Inside a magnetic bar, magnets 23 mm in diameter and 17 mm long are stacked with like poles facing. Between each pair, and at both ends, something must collect the flux and turn it outward through the tube wall. The tube's bore is 23.4 mm, within 0.15 mm. Pole centres may be no more than 22 mm apart. Up to 13 of these parts share a stack whose total length has to be held to a few tenths, so errors in thickness add up. The bar is sealed and dry but may reach 80 °C, and the parts wait in an ordinary store before assembly. Each grate takes 44, which makes 13,200 a year.

Flux needs an easy path, so this is low-carbon steel, DC01. A plain round of 23 mm matches the magnets and keeps its rim close to the tube. In the smallest bore, 23.25 mm, it still has 0.12 mm a side for plating.

At 2.5 mm thick, the rim has 181 mm² to pass what two magnet faces of 415 mm² each send in, so the flux is concentrated up to 4.6 times. A thicker disc would spread it over a wider, weaker band. The pole pitch comes to 19.5 mm.

At this volume a simple blanking tool pays for itself. Strip varies in thickness, though, and 0.05 mm too much on each of 13 discs adds 0.65 mm to the stack, so both faces are ground. Tumbling takes off the burrs, and zinc plating keeps off rust in the store.

The part in FreeCAD (millimetres):

```python
"""Pole disc."""

import FreeCAD as App
import Part
from FreeCAD import Vector

CORE_D = 23  # magnets (+0/-0.1) and pole discs
DISC_T = 2.5  # ground on both faces, so that the strip's scatter doesn't add up

result = Part.makeCylinder(CORE_D / 2, DISC_T)
Part.show(result)
```
